Two plastic gears in a toy's lift gearbox each turn on a fixed pin, and one pin design should serve both. The gears have 2.15 mm bores.

Measure from the outer face of the gearbox cover. The cover's hole is 2.05 mm and goes right through. The opposite half has a blind 1.97 mm hole in ABS, with its floor at 26 mm. The mouth of that hole is at 12 mm for one gear and 16.1 mm for the other. The pin goes in before the gears and must stay put when the cover comes off.

The worst load is about 30 N sideways, when the lift's clutch slips. It acts 3.2 mm from the nearer support on a span of 8.4 mm. The gears run greased, indoors. Quantity: 100,000 a year, two in each toy.

At 30 N the bending moment is 30 × 3.2 × 5.2 / 8.4 = 59 N mm. On a 2 mm pin that is 59 / 0.785 = 76 MPa, which soft cold-heading steel carries easily. The pin is cut from 2 mm wire and pointed on the header, with no turning.

It is 26 mm long, so it stands on the floor of the blind hole and ends flush with the cover. The ABS hole has to hold it while gears are laid on, so I knurl 8 mm of it, starting 1 mm from the tip. A plain pin would have only 0.03 mm of grip in the 1.97 mm hole, which the tolerances of wire and moulding can use up. So the knurl is straight and rolled up to 2.1 mm over its crests, which gives 0.13 mm; the drawing calls up that size. The knurl ends 17 mm from the cover's face. That lies inside the blind hole even where the mouth is at 16.1 mm, so no gear runs on it. Chamfers of 0.3 mm at both ends lead the pin into its hole and the gears and cover onto it.

CAD program (build123d, mm):

```python
"""Lift gear pin. z = 0 is its end at the cover's face; a straight knurl holds it in the blind hole."""

from math import copysign
from build123d import *

PIN = 3
PIN_HEAD_H = 1.2
ARC = -1  # in place of a corner's radius: the outline runs through this point on an arc
GEAR_PIN = 2
LIFT_PIN_L = 26
KNURL_D, KNURL_RIDGES, KNURL_Z = 2.1, 12, (-25, -17)  # diameter over the crests


def plane(axis, level):
    return {"x": Plane.YZ.offset(level), "y": Plane.XZ.offset(-level), "z": Plane.XY.offset(level)}[axis]


def sketch(axis, level, outline, inset=0):
    """The outline, drawn in by inset, with its corners rounded."""
    spots, radii = [Vector(*corner[:2]) for corner in outline], [(*corner, 0)[2] for corner in outline]
    sense = copysign(1, sum(a.cross(b).Z for a, b in zip(spots, spots[1:] + spots[:1])))
    corners, rounds = [], []
    for k, spot in enumerate(spots):
        into, out = (spot - spots[k - 1]).normalized(), (spots[(k + 1) % len(spots)] - spot).normalized()
        inward = Vector(0, 0, sense).cross(into + out) / ((into + out).length if radii[k] == ARC else 1 + into.dot(out))
        corners.append(spot + inward * inset)
        rounds.append(radii[k] - inset * copysign(1, sense * into.cross(out).Z) if radii[k] > 0 else 0)
    with BuildSketch(plane(axis, level)) as drawn:
        with BuildLine():
            for k, corner in enumerate(corners):
                if radii[k] == ARC:
                    ThreePointArc(corners[k - 1], corner, corners[(k + 1) % len(corners)])
                elif radii[k - 1] != ARC:
                    Line(corners[k - 1], corner)
        make_face()
        for corner, radius in zip(corners, rounds):
            if radius > 0.25:
                fillet(drawn.vertices().sort_by_distance(corner)[0], radius)
    return drawn.sketch


def turn_profile(*corners):
    """Revolves (radius, z) corners about z."""
    revolve(sketch("y", 0, list(corners)), Axis.Z)


def pin_profile(length, head=0, d=PIN):
    """(radius, z) of a steel pin whose tip points to -z."""
    r, high = d / 2, PIN_HEAD_H * d / PIN
    top = [(r, 0), (head / 2, 0), (head / 2, high - 0.3), (head / 2 - 0.3, high), (0, high)] if head else [(r, -0.3), (r - 0.3, 0), (0, 0)]
    return [(0, -length), (r - 0.3, -length), (r, 0.3 - length), *top]


profile = pin_profile(LIFT_PIN_L, d=GEAR_PIN)
crest, (start, end) = KNURL_D / 2, KNURL_Z
ridge = Solid.extrude(sketch("z", start, [(crest - 0.15, -0.15), (crest, 0), (crest - 0.15, 0.15)]).face(), Vector(0, 0, end - start))

with BuildPart() as pin:
    turn_profile(*profile)
    add([Rot(0, 0, 360 * k / KNURL_RIDGES) * ridge for k in range(KNURL_RIDGES)])

result = pin.part
```
